A foot for the ball-ended pistons of a hydraulic pump, nine to a pump and 18,000 a year. It slides on a hardened steel plate that leans up to 18° to the pistons.

- Piston: 11.95 mm ball on a 7.9 mm neck, centre 9.5 mm above the plate, pushing with 5.67 kN along its own axis at 250 bar. The same oil arrives through a 2.5 mm hole in the ball, whose end is cut to a 4.2 mm flat, so that the oil's way stays open at 18°.
- On the suction half it must pull the piston out with about 40 N.
- Hold-down ring: lies 4 mm above the plate, with a 19 mm hole round each foot. The foot shifts up to 1 mm in its hole.
- The next feet stand 23.3 mm away at the closest.
- Speed 2,600 rpm on a 68 mm circle.

At 5.67 kN and this speed a plain sole would wear fast, so oil has to carry most of the load. A 12.5 mm pocket, fed by a 1.5 mm hole, sits in a 22 mm sole. With pressure falling across the land, the film bears about 220 mm² × 25 MPa = 5.5 kN. That is 97% of the thrust with the plate square and 92% at 18°, so the foot neither lifts nor presses hard.

The sole cannot be much wider: 22 mm leaves 1.3 mm to the next one. Its flange is 4 mm thick, to fit under the ring, and the neck above is 15 mm, with 2 mm of room in the hole.

The socket's rim reaches 2.8 mm past the ball's centre and is swaged over it. That calls for a ductile metal that runs well on steel: brass CW617N, turned, with a rim about 1 mm thick. The sole is ground.

The part in CadQuery (millimetres):

```python
"""Slipper, with its rim as swaged over the ball. The origin is the ball's centre; the sole, which runs on the plate, is at z = -9.5."""

from math import sqrt
import cadquery as cq

BALL_R = 6
OIL_WAYS = (2.5, 1.5)
SOLE, SLIPPER_D, SLIPPER_T, SLIPPER_NECK_D, SOLE_POCKET = -9.5, 22, 4, 15, (12.5, 0.5)  # the oil under pocket and land bears 92 to 97% of the thrust


def on_ball(r, z):
    return sqrt(r * r - z * z), z


r, neck, top = SLIPPER_D / 2, SLIPPER_NECK_D / 2, SOLE + SLIPPER_T
rim = 2.8

body = (
    cq.Workplane("XZ")
    .moveTo(0, SOLE)
    .lineTo(r - 0.3, SOLE)
    .lineTo(r, SOLE + 0.3)
    .lineTo(r, top)
    .lineTo(neck, top)
    .lineTo(neck, 0)
    .lineTo(6.4, rim)
    .lineTo(*on_ball(BALL_R, rim))
    .threePointArc((BALL_R, 0), (0, -BALL_R))
    .close()
    .revolve(360, (0, 0), (0, 1))
)

sole = cq.Workplane("XY", origin=(0, 0, SOLE))
pocket = sole.circle(SOLE_POCKET[0] / 2).extrude(SOLE_POCKET[1])
oil_way = sole.circle(OIL_WAYS[1] / 2).extrude(-SOLE)

result = body.cut(pocket).cut(oil_way)
```
